- Joins the double piston inside a slotted air cylinder to the load outside it.
- Heights from the mounting face, lengths from the part's middle.
- Tube: bore 16 at 14; slot 3.4 wide; top faces rise outward at 7° from 24.85 at 4.7 off centre.
- Pistons: tails of 10.95 enter from both ends to a shoulder at ±22, each with a flat 3.65 below the axis. A 2.5 mm spring pin, 14 long, holds each tail at ±18.5, 12.8 high. Wear rings run beyond ±22.
- A 6.8 mm belt passes through below the slot. A dust band 9 wide arches over a 4.5 mm roller, its underside at 31.2; its backing's legs hang 1.3 lower and are 9.4 across.
- Bearing strips, 5.3 wide, run 10.6 off centre.
- A separator at each end of the web keeps belt and band apart. It has a 1.9 mm peg at 21.3, and pads 3.2 wide that run in the slot.
- Load face at 37: four M4 on 40 x 20. A bracket takes one M4 on each side, at 32.6.
- End caps, each on two M3 screws in 4.2 mm spacers, 11.3 off centre at 32, and a clip-in cover close it.
- Thrust 160 N; 15 kg down; 30 N sideways or up at the load face.
- 10,000 a year.

Any joint between piston and table would have to fit in a 3.4 mm slot, so table, web and core are one 6063 extrusion, 68 mm long and 30 mm wide.

The web is 2.2 mm thick, which leaves 0.6 mm a side for play. Over its 44 mm length the side load gives 30 x 11.6 / (44 x 2.2² / 6) = 10 MPa, and thrust gives 160 / 97 = 1.7 MPa in shear.

The core is 15 mm outside and 11 mm inside, hollow for the belt. A broached flat sets each piston's angle. Core and web are milled back to ±22 to make room for the wear rings.

In the table, a 12.2 mm channel takes band and cover, with undercuts for the cover's feet. Its floor is milled to two ramps under the band, with a pocket for the roller. The strips' seats are milled flat at 27.4 mm, which sets the table's height better than the extruded face would.

The model, in CadQuery:

```python
"""Yoke. Table, web and core in one extrusion."""

import math
import cadquery as cq

AXIS_Z = 14  # the bore's axis above the base
HEIGHT = 37
DRILL_POINT = 118
WING_SLOPE = 7
RECESS_W, RECESS_Z = 9.4, 24.2  # holds the dust band
BAND_T, BACKING_T = 0.1, 0.55  # the band bears 390 MPa in its tightest bend
BAND_LIFT = 7
BAND_Z = RECESS_Z + BACKING_T
BAND_TOP = BAND_Z + BAND_T
SLIDER_L, SLIDER_W, CAP_T = 80, 30, 6
YOKE_HALF = SLIDER_L / 2 - CAP_T
TABLE_EDGE, TABLE_SIDE_Z, TABLE_GAP = 0.5, 27.3, 0.75
TABLE_UNDER_Z = BAND_TOP + TABLE_GAP
LOAD_PITCH, LOAD_THREAD, LOAD_DEPTH = (40, 20), 4, 6  # four M4 x 0.7 for the load
SIDE_Z, SIDE_CBORE_D, SIDE_CBORE_DEPTH, SIDE_EDGE = 32.6, 7, 2, 0.25  # M4 x 0.7 for the floating bracket
CHANNEL_W, CHANNEL_Z = 12.2, 29.4
CLIP_Y, CLIP_Z, CLIP_RAMP = 7.5, 30.7, 0.6  # undercuts for the cover's feet
BAND_WAY_W, RAMP_FROM, RAMP_END_Z = 10.2, 5, 26.1
WEB_W = 2.2  # stays clear of the slot when a side load takes up the pistons' play; the separators' pads touch first
HAUNCH_W, HAUNCH_Z, HAUNCH_RISE = 4, 21.7, 1  # walls the separators' pegs
CORE_D, CORE_BORE, CORE_HALF, CORE_LEAD = 15, 11, 22, 0.3
KEY_Z = 10.3
STRIP_Y = (7.8, 13.4)
STRIP_TOP = 27.4
STUD_D = 3
STUD_L = 2.2
STUD_X = 11
PIN_D, PIN_L, PIN_X, PIN_Z = 2.5, 14, 18.5, 12.8  # spring pins
PIN_SEAT_D, PIN_LEAD_D = 5, 3.4  # each is pressed in flush with its spot face
ROLLER_D = 4.5
AXLE_D = 1.5
ROLLER_Z = RECESS_Z + BAND_LIFT - ROLLER_D / 2
NEST_L, NEST_W, NEST_R, NEST_Z = 6.4, 5, 1.3, 26.4  # the roller's pocket
AXLE_SLOT_W, AXLE_SLOT_L = 1.59, 9.6
PEG_D = 2
PEG_L = 3.5
PEG_Z = 21.3
CAP_SCREW_Y = 11.3
CAP_SCREW_Z = 32
CAP_THREAD_DEPTH = 8
SPACER_SEAT_D = 4.3
SPACER_SEAT_DEPTH = 1.5
PITCH = {3: 0.5, 4: 0.7}


def wing_z(y):
    """Height of the tube's sloping bearing face."""
    return BAND_TOP + (y - RECESS_W / 2) * math.tan(math.radians(WING_SLOPE))


def point_length(d):
    return d / 2 / math.tan(math.radians(DRILL_POINT / 2))


def both_sides(half):
    return half + [(-y, *rest) for y, *rest in reversed(half) if y]


def drilling(at, along, d, depth, lead=0, ream=0, ream_depth=0, flat=False):
    """A hole as one revolved profile of radius and depth."""
    r, mouth = d / 2, (ream or d) / 2
    points = [(0, 0)]
    points += [(lead / 2, 0), (mouth, lead / 2 - mouth)] if lead else [(mouth, 0)]
    points += [(mouth, ream_depth), (r, ream_depth)] if ream else []
    points += [(r, depth), (0, depth + (0 if flat else point_length(d)))]
    across = cq.Vector(0, 0, 1) if along[0] else cq.Vector(1, 0, 0)
    plane = cq.Plane(origin=at, xDir=across, normal=across.cross(cq.Vector(*along)))
    return cq.Workplane(plane).polyline(points).close().revolve(360, (0, 0), (0, 1))


def tapped(at, along, thread, thread_depth, lead=0):
    pitch = PITCH[thread]
    return drilling(at, along, round(thread - pitch, 2), thread_depth + 2 * pitch, lead, thread, thread_depth)


def counterbore(at, along, d, depth, lead=0):
    return drilling(at, along, d, depth, lead, flat=True)


# The outside of the extrusion; a third number rounds that corner
side, clip = SLIDER_W / 2, CLIP_Z - CLIP_RAMP
corners = both_sides([
    (HAUNCH_W / 2, AXIS_Z),
    (HAUNCH_W / 2, HAUNCH_Z),
    (WEB_W / 2, HAUNCH_Z + HAUNCH_RISE),
    (WEB_W / 2, TABLE_UNDER_Z, 0.8),
    (BAND_WAY_W / 2, TABLE_UNDER_Z),
    (STRIP_Y[1], wing_z(STRIP_Y[1]) + TABLE_GAP),
    (side, TABLE_SIDE_Z, 0.4),
    (side, HEIGHT - TABLE_EDGE),
    (side - TABLE_EDGE, HEIGHT),
    (CHANNEL_W / 2, HEIGHT, 0.3),
    (CHANNEL_W / 2, CLIP_Z),
    (CHANNEL_W / 2 + CLIP_RAMP, clip),
    (CLIP_Y, clip, 0.3),
    (CLIP_Y, CHANNEL_Z, 0.3),
])
yoke = (
    cq.Workplane("YZ", origin=(-YOKE_HALF, 0, 0))
    .polyline([c[:2] for c in corners])
    .close()
    .extrude(2 * YOKE_HALF)
)
for y, z, r in [c for c in corners if len(c) == 3]:
    yoke = yoke.edges(cq.selectors.NearestToPointSelector((0, y, z))).fillet(r)
yoke = yoke.union(
    cq.Workplane("YZ", origin=(-YOKE_HALF, 0, AXIS_Z)).circle(CORE_D / 2).extrude(2 * YOKE_HALF)
)

# The bore is round, with a flat at the bottom
key_half = math.sqrt((CORE_BORE / 2) ** 2 - (AXIS_Z - KEY_Z) ** 2)
yoke = yoke.cut(
    cq.Workplane("YZ", origin=(-YOKE_HALF, 0, 0))
    .moveTo(-key_half, KEY_Z)
    .threePointArc((0, AXIS_Z + CORE_BORE / 2), (key_half, KEY_Z))
    .close()
    .extrude(2 * YOKE_HALF)
)

# seats of the bearing strips
STRIP_MIDDLE = sum(STRIP_Y) / 2
yoke = yoke.cut(
    cq.Workplane("XY", origin=(0, 0, TABLE_UNDER_Z))
    .pushPoints([(0, -STRIP_MIDDLE), (0, STRIP_MIDDLE)])
    .rect(2 * YOKE_HALF, STRIP_Y[1] - STRIP_Y[0])
    .extrude(STRIP_TOP - TABLE_UNDER_Z)
)

# core and web are cut back, and the floor opened for the band
end = (
    cq.Workplane("YZ", origin=(CORE_HALF, 0, 0))
    .polyline(both_sides([
        (CORE_D, 0),
        (CORE_D, TABLE_UNDER_Z),
        (BAND_WAY_W / 2, TABLE_UNDER_Z),
        (BAND_WAY_W / 2, CHANNEL_Z),
    ]))
    .close()
    .extrude(YOKE_HALF - CORE_HALF)
)
yoke = yoke.cut(end).cut(end.mirror("YZ"))

# ramp under the band
ramp = (
    cq.Workplane("XZ", origin=(0, BAND_WAY_W / 2, 0))
    .polyline([(RAMP_FROM, CHANNEL_Z), (CORE_HALF, RAMP_END_Z), (CORE_HALF, CHANNEL_Z)])
    .close()
    .extrude(BAND_WAY_W)
)
yoke = yoke.cut(ramp).cut(ramp.mirror("YZ"))

# leads at the mouths of the bore
for s in (-1, 1):
    mouth = cq.selectors.BoxSelector(
        (s * CORE_HALF - 0.1, -CORE_BORE / 2 - 0.1, KEY_Z - 0.1),
        (s * CORE_HALF + 0.1, CORE_BORE / 2 + 0.1, AXIS_Z + CORE_BORE / 2 + 0.1),
        boundingbox=True,
    )
    yoke = yoke.edges(mouth).chamfer(CORE_LEAD)

# the roller's pocket and the slot for its axle
yoke = yoke.cut(
    cq.Workplane("XY", origin=(0, 0, NEST_Z))
    .rect(NEST_L, NEST_W)
    .extrude(CHANNEL_Z - NEST_Z)
    .edges("|Z")
    .fillet(NEST_R)
)
axle_floor = ROLLER_Z - AXLE_D / 2
yoke = yoke.cut(
    cq.Workplane("XY", origin=(0, 0, axle_floor))
    .slot2D(AXLE_SLOT_L, AXLE_SLOT_W, 90)
    .extrude(CHANNEL_Z - axle_floor)
)

holes = []
for s in (-1, 1):
    # bracket thread and seat
    at, along = (0, s * SLIDER_W / 2, SIDE_Z), (0, -s, 0)
    holes.append(tapped(at, along, LOAD_THREAD, (SLIDER_W - CHANNEL_W) / 2 + 1.6))
    holes.append(counterbore(at, along, SIDE_CBORE_D, SIDE_CBORE_DEPTH, SIDE_CBORE_D + 2 * SIDE_EDGE))
    # separator peg
    holes.append(drilling((s * CORE_HALF, 0, PEG_Z), (-s, 0, 0), PEG_D, PEG_L + 0.5))
    # spring pin and its spot face
    holes.append(drilling((s * PIN_X, s * PIN_L / 2, PIN_Z), along, PIN_D, PIN_L + 1, PIN_LEAD_D))
    holes.append(counterbore((s * PIN_X, s * CORE_D / 2, PIN_Z), along, PIN_SEAT_D, (CORE_D - PIN_L) / 2))
    for k in (-1, 1):
        # load threads
        at = (s * LOAD_PITCH[0] / 2, k * LOAD_PITCH[1] / 2, HEIGHT)
        holes.append(tapped(at, (0, 0, -1), LOAD_THREAD, LOAD_DEPTH, LOAD_THREAD + 0.5))
        # cap screws and spacer seats
        at = (s * YOKE_HALF, k * CAP_SCREW_Y, CAP_SCREW_Z)
        holes.append(tapped(at, (-s, 0, 0), 3, CAP_THREAD_DEPTH))
        holes.append(counterbore(at, (-s, 0, 0), SPACER_SEAT_D, SPACER_SEAT_DEPTH, SPACER_SEAT_D + 0.6))
        # strip studs
        at = (s * STUD_X, k * STRIP_MIDDLE, STRIP_TOP)
        holes.append(drilling(at, (0, 0, 1), STUD_D - 0.2, STUD_L + 1, ream=STUD_D, ream_depth=STUD_L + 0.4))

for hole in holes:
    yoke = yoke.cut(hole)

result = yoke
```
